A small motor closes both fingers of a robot gripper through this one piece. Heights are from the motor's mounting face.

- Motor shaft: Ø4, 16 mm long, with a flat from 6 to 16; 0.25 N m at 480 rpm.
- It drives two phosphor bronze tooth sectors, module 1, cut for 56 teeth on a full circle, with their centres 35 mm to either side of the axis at height 26.
- Ratio 56:1. The fingers must not push it back when the power is off.
- A thrust washer ends at height 7.8. A ball bearing, 5 × 13 × 4, lies from 38 to 42, with an inner ring of 7.6 mm outside.
- Gripping pushes it toward the bearing with about 140 N.
- Greased, inside a cover.
- One per gripper, 800 a year.

A ratio of 56:1 on 56 teeth means a single thread. The sectors' pitch radius is 28 mm, so 7 mm is left for the worm: 14 mm pitch diameter, 16 mm outside. The lead angle is then atan(1/14) = 4.1°, low enough to lock while friction stays above about 0.07.

It is turned from 42CrMo4, much harder than the bronze, so wear goes to the sectors. A black phosphate coat helps to hold the grease.

The thread is 18 mm long and centred on the sectors. Below it a hub, Ø11, has a 4.02 mm bore for the motor shaft and an M3 set screw onto the flat. The hub is thinner than the thread's root, 11.5 mm, so the threading tool runs out freely.

Above, a Ø7 shoulder carries the 140 N into the bearing's inner ring without touching its seal, and a 5 mm journal is a light press fit.

The model, in build123d:

```python
"""Worm. One start, right hand, greased with PTFE gear grease; a groove lies on +y at the height of the sectors' centres.
The motor's mounting face is at z = 33, and z runs from there toward the ball bearing."""

import math
from functools import cache
from build123d import *

FIT = 0.02
LIGHT_PRESS = 0.01
X = Vector(1, 0, 0)
Y = Vector(0, 1, 0)


def outline(points, plane=Plane.XZ):
    """A closed outline through points; a third number rounds that corner."""
    with BuildSketch() as sketch:
        with BuildLine():
            Polyline(*[p[:2] for p in points], close=True)
        make_face()
        for x, y, radius in (p for p in points if len(p) > 2):
            fillet(sketch.vertices().sort_by_distance((x, y))[0], radius)
    return plane * sketch.sketch


def section(points):
    """Half section of a round piece, from (diameter, z) pairs."""
    return outline([(p[0] / 2, *p[1:]) for p in points])


@cache
def drilled(d, depth, head=0, above=0.1):
    """A hole down from z = 0; with head, a counterbore of that diameter stands above it."""
    with BuildPart() as hole:
        top = [(0, above), (head, above), (head, 0), (d, 0)] if head else [(0, above), (d, above)]
        revolve(section([*top, (d, -depth), (0, -depth)]), Axis.Z)
    return hole.part


OUTER_PIVOT = (35, 59)
MOTOR_SHAFT = (4, 16)
MOTOR_BLOCK, BEARING_BLOCK = (12.6, 33, 40, 6.5), (8, 71, 86, 3.5)  # half width, from, to, half spacing of the screws
MODULE = 1
WORM_PITCH_D = 14
WORM_BEARING, THRUST_WASHER = (5, 7.6, 13, 4), (4.3, 9, 0.8)  # 695 for the thrust of gripping; the washer backs the worm the other way
WORM_HUB, WORM_THREAD, SET_SCREW_AT = (11, MOTOR_BLOCK[2] + THRUST_WASHER[2] + 0.1), (50, 68), 45
WORM_END = BEARING_BLOCK[1] + WORM_BEARING[3]
LEAD = math.pi * MODULE


def worm_profile():
    d, (start, end), journal, land = WORM_PITCH_D + 2 * MODULE, WORM_THREAD, WORM_BEARING[0] + LIGHT_PRESS / 2, WORM_BEARING[1] - 0.6
    return [WORM_HUB, (WORM_HUB[0], start), (d, start), (d, end), (land, end), (land, BEARING_BLOCK[1]), (journal, BEARING_BLOCK[1]), (journal, WORM_END - 0.3), (journal - 0.6, WORM_END)]


root, flank = WORM_PITCH_D / 2 - 1.25 * MODULE, math.tan(math.radians(20))
half = lambda r: LEAD / 4 + (r - WORM_PITCH_D / 2) * flank
groove = outline([(r, way * half(r)) for r, way in ((root, -1), (root + 2.5, -1), (root + 2.5, 1), (root, 1))], Plane.YZ)
turn = Solid.sweep(groove.face(), Helix(LEAD, LEAD, root, mode=Mode.PRIVATE).rotate(Axis.Z, 90), is_frenet=True)
with BuildPart() as worm:
    bore_end = MOTOR_BLOCK[1] + MOTOR_SHAFT[1] + 1
    revolve(section([(0, bore_end), (MOTOR_SHAFT[0] + FIT, bore_end), (MOTOR_SHAFT[0] + FIT, WORM_HUB[1]), *worm_profile(), (0, WORM_END)]), Axis.Z)
    for k in range(-4, 4):
        add(Pos(0, 0, OUTER_PIVOT[1] + k * LEAD) * turn, mode=Mode.SUBTRACT)
    add(Plane((WORM_HUB[0] / 2, 0, SET_SCREW_AT), Y, X) * drilled(3, WORM_HUB[0] / 2), mode=Mode.SUBTRACT)

result = worm.part
```
